The front of a robot cleaner rests on one swivelling roller. Design the piece that holds the roller and turns with it. Datum: swivel axis, floor z 0, mm.
- Well in the body: 47 across at its mouth, narrowing by 0.6°; flat roof at z 33.
- Swivel stem: steel, 4 across, knurled, reaching down to z 27.2.
- Roller: 25 across, 22.1 wide over its bosses, on a steel axle 2 × 30 at z 12.5, 8.5 behind the swivel.
- The underside ahead slopes down rearward at 35°, and is at z 19.6 where the well begins. Sills of 20 must slide under.
- Load: 4 N steady, 27 N when the nose drops off a sill.
- The owner takes the roller out to clear hair.
- 60,000 a year.

Acetal slides well on the roof and springs back, so one moulding serves as both bearing and snap. It is a dome of radius 22.3 mm with walls of 1.8 mm, about 1 mm clear of the well. A post 7.6 mm across meets the roof at z 33 and takes the load; its 3.9 mm hole grips the stem.

The roller's pocket narrows upward by 0.6° and is 22.64 mm wide at the axle, 0.27 mm more than the bosses on each side. Each end of the axle snaps up between two jaws whose neck is 1.7 mm, so each jaw gives 0.15 mm. Slits 1 mm wide free the jaws to bend. The floor's force pushes the axle up into the solid end of its seat, away from the neck, so a drop off a sill can't open the snap.

The front of the dome is cut away at 35°, in line with the slope ahead, so while the roller trails, a sill meets a ramp.

The model, in build123d:

```python
"""Caster carrier."""

import math
from build123d import *

SIDES = (1, -1)
DRAFT = 0.6
TAPER = 1
THIN_FILLET = 0.8
NOSE_Z = 21
NOSE_RISE = 0.7
BUMPER_C = (0, 3)
CASTER_TRAIL = 8.5
CASTER_R = 12.5
CASTER_W = 21
CARRIER_R = 22.3
CARRIER_TOP = 27.6
CASTER_ROOF = 33
STEM_D = 4
JAW_NECK, JAW_HALF, JAW_END, JAW_SLIT, JAW_ROOT = 1.7, 1.8, 14.2, 1, CASTER_R + 1.3  # each end of the axle snaps between two jaws, which a slit frees


def outline(*corners):
    """A polygon of (x, y) corners; a third number rounds that corner."""
    with BuildSketch() as sketch:
        points = [c[:2] for c in corners]
        area = sum(a[0] * b[1] - a[1] * b[0] for a, b in zip(points, points[1:] + points[:1]))
        Polygon(*(points if area > 0 else points[::-1]), align=None)
        for corner in (c for c in corners if len(c) > 2 and c[2]):
            fillet(sketch.vertices().sort_by_distance((*corner[:2], 0))[0], corner[2])
    return sketch.face()


def rect(x0, y0, x1, y1, r=0):
    return outline((x0, y0, r), (x1, y0, r), (x1, y1, r), (x0, y1, r))


def centred(at, length, width, r=0):
    return rect(at[0] - length / 2, at[1] - width / 2, at[0] + length / 2, at[1] + width / 2, r)


def grown(face, by, kind=Kind.INTERSECTION):
    return Face(face.outer_wire().offset_2d(by, kind=kind)) if by else face


def prism(face, z0, z1, draft=DRAFT, on=Plane.XY):
    """The face drawn from z0 to z1 of a plane, narrowing by the draft."""
    base, way = face if face.normal_at().Z > 0 else -face, Vector(0, 0, abs(z1 - z0))
    solid = Solid.extrude_taper(base, way, draft) if draft else Solid.extrude(base, way)
    return on.location * Pos(0, 0, z0) * (solid if (solid.center().Z > 0) == (z1 > z0) else solid.mirror(Plane.XY))


def rod(d, at, z0, z1, draft=0, on=Plane.XY):
    base, length = Plane((*at, z0), z_dir=(0, 0, z1 - z0)), abs(z1 - z0)
    tip = d / 2 - length * math.tan(math.radians(draft))
    return on.location * (Solid.make_cone(d / 2, tip, length, base) if draft else Solid.make_cylinder(d / 2, length, base))


def post(d, at, z0, z1, on=Plane.XY):
    """A drafted round that is d across at its tip, z1."""
    return rod(d + 2 * abs(z1 - z0) * math.tan(math.radians(TAPER)), at, z0, z1, TAPER, on)


def wall(face, z0, z1, on=Plane.XY):
    """A drafted rib that has the face's size at its tip, z1."""
    return prism(grown(face, abs(z1 - z0) * math.tan(math.radians(DRAFT))), z0, z1, DRAFT, on)


def turned(*profile, at=(0, 0), start=0, arc=360):
    """A profile of (radius, z) corners revolved about an upright axis."""
    return Location((*at, 0), (0, 0, start)) * Solid.revolve(Plane.XZ * outline(*profile), arc, Axis.Z)


def front_arc(angle, *profile, at=BUMPER_C):
    return turned(*profile, at=at, start=-90 - angle, arc=2 * angle)


def put(*solids):
    add([s for shape in solids for s in shape.solids()])


def cut(*solids):
    add([s for shape in solids for s in shape.solids()], mode=Mode.SUBTRACT)


def keep(solid):
    add(solid, mode=Mode.INTERSECT)


def common(a, b):
    with BuildPart() as part:
        add(a)
        keep(b)
    return part.part


def inside_corners(part):
    """The edges along which two faces meet in a sharp inside corner."""
    normals, corners = {}, ShapeList()
    for face in part.faces():
        for edge in face.edges():
            normal = face.normal_at(edge @ 0.5)
            if normals.setdefault(edge, normal).cross(normal).dot(edge % 0.5) > 0.5:
                corners.append(edge)
    return corners


ACROSS = Plane.YZ  # sketches of (y, z), drawn along x


def lean(height, angle=DRAFT):
    return height * math.tan(math.radians(angle))


def nose_room(centre, r, z):
    """What lies under a front that slopes up to z at r from centre."""
    return front_arc(88, (r - 20, z - 20 * NOSE_RISE), (r + 20, z - 20 * NOSE_RISE), (r + 20, z + 20 * NOSE_RISE), at=centre)


def carrier_nose(by):
    return nose_room((0, CASTER_TRAIL), CARRIER_R + CASTER_TRAIL, NOSE_Z - 1.5 + by)


def carrier_body(inset):
    r, low, rim = CARRIER_R - inset, 7.5 + inset, 13 + inset * 0.7
    dome = turned((0, low), (9, low, 20), (r, rim), (r + (lean(16) if inset else -lean(15)), CARRIER_TOP + inset / 2), (0, CARRIER_TOP + inset / 2), start=90)
    return dome.cut(carrier_nose(1.2 * inset))


def roller_pocket(by):
    x, y, top = CASTER_W / 2 + 0.9 + by, CASTER_TRAIL - CASTER_R - 1 - by, 2 * CASTER_R + 0.8 + by
    room = common(prism(rect(-x, y - 1, x, 40), 5, top + 1), prism(outline((y - 0.3, 4), (41, 4), (41, top), (y, top, 2 + by)), -20, 20, 0, ACROSS))
    return room.fillet(THIN_FILLET + by, [edge for edge in room.edges() if abs(edge.center().X) > x - 1 and edge.center().Z > 6 and edge.center().Y < 39])


def jaw_slits():
    """The room round each pair of jaws, open downward; its end wall keeps the axle from sliding out."""
    room = wall(centred((0, CASTER_TRAIL), 2 * (JAW_END + JAW_SLIT), 2 * (JAW_HALF + JAW_SLIT)), 5, JAW_ROOT)
    jaws = prism(centred((0, CASTER_TRAIL), 2 * JAW_END, 2 * JAW_HALF), JAW_ROOT, 5)
    slits = room.cut(jaws)
    return slits.fillet(0.3, slits.edges().filter_by_position(Axis.Z, JAW_ROOT - 0.01, JAW_ROOT + 0.01))


axle, half, reach = (CASTER_TRAIL, CASTER_R), JAW_HALF + JAW_SLIT + 1.3, JAW_END + JAW_SLIT / 2
neck = outline((axle[0] - 1.2, 5), (axle[0] + 1.2, 5), (axle[0] + JAW_NECK / 2, axle[1] - 0.4), (axle[0] - JAW_NECK / 2, axle[1] - 0.4))
with BuildPart() as carrier:
    put(carrier_body(0))
    cut(carrier_body(1.8))
    blocks = [wall(rect(s * 11.5, CASTER_TRAIL - half, s * 16.6, CASTER_TRAIL + half), 5, CASTER_R + 2.6) for s in SIDES]
    fillet(inside_corners(carrier), 2)
    put(common(roller_pocket(1.6), carrier_body(0.9)))
    fillet(inside_corners(carrier).filter_by_position(Axis.Z, 0, CARRIER_TOP - 2), THIN_FILLET)
    put(*(common(block, carrier_body(0.9)) for block in blocks), post(7.6, (0, 0), CARRIER_TOP - 2.6, CASTER_ROOF))
    cut(roller_pocket(0), rod(STEM_D - 0.1, (0, 0), CASTER_ROOF + 1, CARRIER_TOP - 0.8))
    cut(jaw_slits(), rod(2, axle, -reach, reach, 0, ACROSS), prism(neck, -reach, reach, 0, ACROSS))  # the axle snaps in

result = carrier.part
```
